We need the piece that turns an air piston's 6.5 mm stroke into the travel of three jaws, both ways. Take z from the robot's plate, with the piston up and the jaws open.

The piston has a 12 mm recess, 4 mm deep, open at z 30, and an M5 bolt from below. A 12 mm bore with a rubber seal guides the rod from z 30 to 38. Above lies a 29 mm chamber with 15 mm channels at 30, 150 and 270°, roofed at z 52.5.

Each jaw has a groove that leans 40° toward the axis as it rises. Its faces cross z 52.5 at 8.42 and 12.99 mm from the axis. The lip in front of it is 3 mm thick and ends 1.8 mm left of the jaw's middle, seen outward; the groove is open to the left and ends 3 mm right of the middle, with 1 mm corner radii.

Pull is 915 N, at times all on one jaw, and jaws tilt slightly as they grip. Greased; 500 a year. Our grinder has plain disc wheels only.

One arm may take the whole pull, 915 / sin 40° = 1,420 N square to the slope, while its faces slide under load. That calls for a hard skin on a tough core: 16MnCr5, turned from bar, milled, case hardened and ground. It lives in grease, so blackening is enough against rust.

Each arm is 7 mm high and ends in a rib 3.46 mm thick, which leaves 0.04 mm in the jaw's groove. The rib reaches 1.8 mm past the middle, so it overlaps the lip by 3.6 mm, centred on the jaw. It joins its arm on one side only, and a plain wheel can enter from the other. The root has a 1.5 mm radius. A tilting jaw bears on the rib's upper end, so I cut that end square, at full thickness.

The rod is 11.97 mm, with a grinding relief at its root, a lead-in for the seal and an M5 thread.

The part in CadQuery (millimetres):

```python
"""Wedge. z = 0 is the underside of the arms."""

from math import cos, radians, sin, tan
import cadquery as cq

JAW_ANGLES = (270, 30, 150)
STROKE = 6.5  # of the piston
RAMP_ANGLE = 40  # from the axis
PITCH = {3: 0.5, 4: 0.7, 5: 0.8}
DRILL_POINT = 140
BODY_H = 52.5
CHANNEL_W, FLOOR_Z = 15, 38
ROOF_Z = 30
BORE_LEAD = (0.4, 1.1)
ROD_BORE_D = 12
ROD_SEAT = 4
RAMP_X = 4.5  # where the sloping end's plane meets the body's top
LIP, SLOT_BACK, HOOK_W = 3, 6.5, 3.6
HOOK_PLAY, SIDE_ROOM, LIP_ROOM = 0.04, 0.2, 0.5
RIB_ROOT_R = 1.5
RIB_ROOT = HOOK_W / 2 + SIDE_ROOM + RIB_ROOT_R
RIB_FACE, RIB_BACK = SLOT_BACK - HOOK_PLAY / 2, LIP + HOOK_PLAY / 2
WEDGE_Z, WEDGE_H, WEDGE_ROOT_R = FLOOR_Z + STROKE + 0.5, 7, 5
ARM_END, ARM_BACK = 18.5, CHANNEL_W / 2 - SIDE_ROOM
RIB_END, RIB_END_R = 6.3, 1  # the rib's upper end, down the slope from RAMP_X, and its corner at the arm
ROD_D, ROD_L = ROD_BORE_D - 0.03, WEDGE_Z - ROOF_Z + ROD_SEAT
ROD_RELIEF_D, ROD_RELIEF_W, ROD_THREAD, ROD_DRILL = 11.2, 1.5, 8, 10.5
FAR = 100  # beyond every piece


def polar(r, angle, y=0):
    """The point r out along an angle, and y to the left of that line."""
    a = radians(angle)
    return r * cos(a) - y * sin(a), r * sin(a) + y * cos(a)


def ramp(base_z, angle=0):
    """The sloping end of a slide, for a piece that stands at base_z: x across, y up the slope, z into the slide."""
    normal = (*polar(cos(radians(RAMP_ANGLE)), angle), sin(radians(RAMP_ANGLE)))
    return cq.Plane(origin=(*polar(RAMP_X, angle), BODY_H - base_z), xDir=(*polar(0, angle, 1), 0), normal=normal)


def hook_section(base_z, angle=0):
    """Square to the ramp's slope: x across, y into the slide."""
    slope = ramp(base_z, angle)
    return cq.Plane(origin=slope.origin, xDir=slope.xDir, normal=slope.yDir * -1)


def point_length(d):
    return d / 2 / tan(radians(DRILL_POINT / 2))


def tapped(size, thread, depth):
    """A blind thread and its core hole with the drill's point, up from the origin."""
    core = size - PITCH[size]
    return (
        cq.Workplane("XZ")
        .polyline([(0, 0), (size / 2, 0), (size / 2, thread), (core / 2, thread), (core / 2, depth),
                   (0, depth + point_length(core))])
        .close()
        .revolve(360, (0, 0), (0, 1))
    )


def rounded(width, height, r):
    return cq.Sketch().rect(width, height).vertices().fillet(r)


def wedge_arms():
    """Three arms; the back of each runs on to the root of the next."""
    root = (ARM_BACK - HOOK_W / 2 * cos(radians(60))) / sin(radians(60))
    arm = ((root, -HOOK_W / 2), (ARM_END, -HOOK_W / 2), (ARM_END, ARM_BACK))
    near = ARM_END / 2
    return (
        cq.Workplane("XY")
        .polyline([polar(x, angle, y) for angle in JAW_ANGLES for x, y in arm])
        .close()
        .extrude(WEDGE_H)
        .edges("|Z")
        .edges(cq.selectors.BoxSelector((-near, -near, -1), (near, near, WEDGE_H + 1)))
        .fillet(WEDGE_ROOT_R)
    )


wedge = wedge_arms()

# Each arm's sloping rib: its face, which opens the jaw, and the round-bottomed groove for the slide's lip
groove_h = LIP_ROOM + RIB_BACK
for angle in JAW_ANGLES:
    face = (
        cq.Workplane(ramp(WEDGE_Z, angle))
        .workplane(offset=RIB_FACE)
        .rect(CHANNEL_W, FAR)
        .extrude(ARM_END)
    )
    groove = (
        cq.Workplane(hook_section(WEDGE_Z, angle))
        .center(RIB_ROOT - CHANNEL_W / 2, RIB_BACK - groove_h / 2)
        .placeSketch(rounded(CHANNEL_W, groove_h, RIB_ROOT_R))
        .extrude(FAR, both=True)
    )
    # A slide tilts in its play as it grips, and bears on the rib's upper end: that is cut square, at full thickness
    end = (
        cq.Workplane(ramp(WEDGE_Z, angle))
        .workplane(offset=RIB_BACK - RIB_ROOT_R)
        .center(RIB_ROOT - CHANNEL_W / 2, -RIB_END + CHANNEL_W / 2)
        .placeSketch(rounded(CHANNEL_W, CHANNEL_W, RIB_END_R))
        .extrude(SLOT_BACK)
    )
    wedge = wedge.cut(face).cut(groove).cut(end)

# Piston rod, with a grinding relief at its root and a lead-in for the seal
rod = (
    cq.Workplane("XZ")
    .polyline([(0, 0), (0, -ROD_L), (ROD_D / 2 - BORE_LEAD[0], -ROD_L), (ROD_D / 2, -ROD_L + BORE_LEAD[1]),
               (ROD_D / 2, -ROD_RELIEF_W), (ROD_RELIEF_D / 2, -ROD_RELIEF_W), (ROD_RELIEF_D / 2, 0)])
    .close()
    .revolve(360, (0, 0), (0, 1))
)
wedge = wedge.union(rod).cut(tapped(5, ROD_THREAD, ROD_DRILL).translate((0, 0, -ROD_L)))

result = wedge
```
